- Upper half of the visible shell round the left hip drives of a walking exoskeleton. It turns with the hip.
- Datum: body's middle on the hip flexion axis; x outward, y to the rear, z up.
- Fixed to the hip arm's top face, z = 38, by M4 threads at (166, 185) and (245, 185).
- Meets the lower half at z = 0.
- Covers a motor about the upright axis at (95, 185), 97 across and up to z = 62.5, and a belt drive out to x = 288 that reaches 60 mm round the flexion axis.
- Covers too the arm's round end, 60 mm in radius on the upright axis and up to z = 6; the belt drive's motor, 97 across about y = 112.5, z = 0 and in to x = 194.5; two circuit boards behind the arm, from x = 175 to 251, up to z = 28 and, with their plugs, back to about y = 240; and the leg's cable, which crosses the arm's top near x = 247 at z = 54 and then the belt drive's outer face, out to x = 296.
- The thigh's round cap, 61 mm in radius on the flexion axis, turns inside x = 220, and the thigh swings up in front of it.
- A bracket stands 91 mm behind the upright axis, 44 mm to each side, and its screw heads stand forward to 85 mm, within 34 mm to each side; the hip turns 20 degrees out before it.
- The backrest's plate stands 71 mm ahead of the upright axis, out to x = 100; the hip turns 10 degrees in behind it.
- A 7 mm cable enters from behind on the inner side.
- Stay inside x = 310, for doorways. Indoor knocks only. 200 a year.

The shell must look finished, clear a swinging thigh and repeat 200 times a year, so it is moulded in PC-ABS with 2.5 mm walls and painted gloss black. It opens toward the seam, with 1 degree of draft, and stops 0.2 mm short of z = 0.

In plan it follows what it hides: a 66 mm radius round the upright motor, then out to x = 300 and forward round the flexion drive. The top lies at z = 66, so the inside is at 63.5 and clears the motor's end by 1 mm. That is tight and needs checking on the first article.

A round opening of 62.5 mm radius clears the thigh's cap by 1.5 mm, and the front is cut away where the thigh swings up. These cuts and the cable's notch also open toward the seam.

Two bosses reach down to the arm, and a third to the belt drive's plate. The screw heads sit in wells on 3.5 mm of plastic, below the surface.

The leg's cable is drawn across the arm through (247, 188) at z = 54, which is inside the arm's outer boss, so as drawn the two clash and the boss can crush the cable. Before the shell goes on, the cable must be taped to the arm's top behind the boss, at y = 199. Its near side then lies at 199 - 3.5 = 195.5, and the boss ends at 185 + 6.5 = 191.5, which leaves 4 mm.

The arm's two screws both stand at y = 185, and alone they would leave the shell loose over the 251 mm ahead of them. The skin round each boss resists tilting with about E t³ / 1.2 = 2400 × 2.5³ / 1.2 = 31,000 Nmm per radian, 62,000 for the two, so each newton under the nose would lift it by 251² / 62,000 = 1 mm, and a light pull would open the seam.

So the third boss stands 135 mm ahead of them, at (270, 50), on the upper edge of the belt drive's plate at z = 56. Each newton under the nose, 116 mm further on, pulls it with 251 / 135 = 1.9 N and presses each of the other two with 0.4 N. With some 60 mm of skin from a boss to the walls, the skin gives by about 0.55 × 60² / (2400 × 2.5³) = 0.05 mm per newton: 0.1 mm at the third boss and 0.02 mm at the others. The nose then lifts by 0.1 + 0.12 × 116 / 135 = 0.2 mm per newton, a fifth of what it would without the third boss. At 1 N that is no more than the shell's own gap to z = 0, and the seam keeps its finished look. A pull of 5 N still opens it by 5 × 0.2 = 1 mm, until the nose is let go.

The designer of the belt drive's plate is asked for an M4 thread 8.5 mm deep in that edge, and for the same in the lower edge, as the same plate serves the right hip upside down.

The model, in CadQuery:

```python
"""Left hip top cover."""

import math
import cadquery as cq

PIVOT_X, PIVOT_Y = 95, 185  # where abduction and rotation axes meet, from the middle of the hip line
CLEAR = {3: 3.4, 4: 4.5, 5: 5.5, 6: 6.6, 8: 9, 10: 11}
SEAT = {3: 6.5, 4: 8, 5: 9.5, 6: 11, 8: 14.5}
HIP_X = 257  # the hip plate's inner face
HIP_ARM_HIGH = 38
HIP_COVER_SCREWS = [(71, 0), (150, 0)]
HIP_FLANK_Y = 56  # the upper edge of the belt drive's plate
HIP_NOSE_SCREW = (270, 50)  # into that edge; it holds the nose down
WALL = 2.5
SEAM = 0.2
DRUM_R = 66
CAP_R = 61
BOSS_D = 12
BOSS_FLOOR = 3.5
DRAFT = 1
SHUT_OFF = 3
HIP_COVER_X, HIP_COVER_EDGE, HIP_COVER_CORNER = (189, 300), 18, 45


def polar(r, angle):
    return r * math.cos(math.radians(angle)), r * math.sin(math.radians(angle))


def flared(d, z0, z1, at):
    """Round solids that widen by the draft on their way up from z0 to z1."""
    height = z1 - z0
    cone = cq.Solid.makeCone(d / 2, d / 2 + height * math.tan(math.radians(DRAFT)), height)
    return cq.Workplane("XY", origin=(0, 0, z0)).pushPoints(at).eachpoint(lambda loc: cone.moved(loc))


def screw_bosses(body, face, top, at):
    """Bosses from a link's face out to a cover's skin, with wells for the screw heads."""
    return (
        body.union(flared(BOSS_D, face, top, at))
        .cut(flared(SEAT[4], face + BOSS_FLOOR, top + 10, at))
        .cut(cq.Workplane("XY", origin=(0, 0, face)).pushPoints(at).circle(CLEAR[4] / 2).extrude(top - face))
    )


FOLD_Z = -36


def hip_body(less):
    """Half of the shape round the rotation drive, the hip arm and the flexion drive."""
    (x0, x1), r = HIP_COVER_X, DRUM_R - less
    x0, x1, rear, front = x0 + less, x1 - less, PIVOT_Y + r, PIVOT_Y - r
    inner, corner = 30 + less, HIP_COVER_CORNER - less
    nose = (
        cq.Workplane("YZ")
        .moveTo(0, r)
        .lineTo(300, r)
        .lineTo(300, -r)
        .lineTo(0, -r)
        .threePointArc((-r, 0), (0, r))
        .close()
        .extrude(320)
    )
    return (
        cq.Workplane("XY")
        .moveTo(PIVOT_X, front)
        .lineTo(x0 - inner, front)
        .tangentArcPoint((inner, -inner))
        .lineTo(x0, -90)
        .lineTo(x1, -90)
        .lineTo(x1, rear - corner)
        .tangentArcPoint((-corner, corner))
        .lineTo(PIVOT_X, rear)
        .threePointArc((PIVOT_X - r, PIVOT_Y), (PIVOT_X, front))
        .close()
        .extrude(r + 5, taper=DRAFT)
        .intersect(nose)
        # the rim of the top and of the round nose, without the line where these two meet
        .edges()
        .filter(lambda e: e.Center().z > 0.6 * r and abs(e.Center().y) > 1)
        .fillet(HIP_COVER_EDGE - less)
    )


HIP_NOTCH = 160

# Notches and windows, with room for the thigh's sleeve to swing
face = HIP_X + FOLD_Z
cable = (  # the leg cable comes in here
    cq.Workplane(cq.Plane((PIVOT_X, PIVOT_Y, -2), (*polar(1, HIP_NOTCH), 0), (0, 0, 1)))
    .center(65, 0)
    .rect(30, 22)
    .extrude(30, taper=SHUT_OFF)
)
window = (
    cq.Workplane("XY", origin=((150 + face + 3.6) / 2, -29, -2))
    .rect(face + 3.6 - 150, 122)
    .extrude(72, taper=SHUT_OFF)
)
sleeve = cq.Workplane("YZ", origin=(150, 0, 0)).circle(CAP_R + 1.5).extrude(face - 150)

part = (
    hip_body(0)
    .cut(hip_body(WALL))
    .cut(cq.Workplane("XY", origin=(160, 95, 0)).box(320, 350, 2 * SEAM))
    .cut(cable)
    .cut(window)
    .cut(sleeve)
)
part = screw_bosses(part, HIP_ARM_HIGH, DRUM_R - 1, [(PIVOT_X + x, PIVOT_Y + y) for x, y in HIP_COVER_SCREWS])
part = screw_bosses(part, HIP_FLANK_Y, DRUM_R - 1, [HIP_NOSE_SCREW])

result = part
```
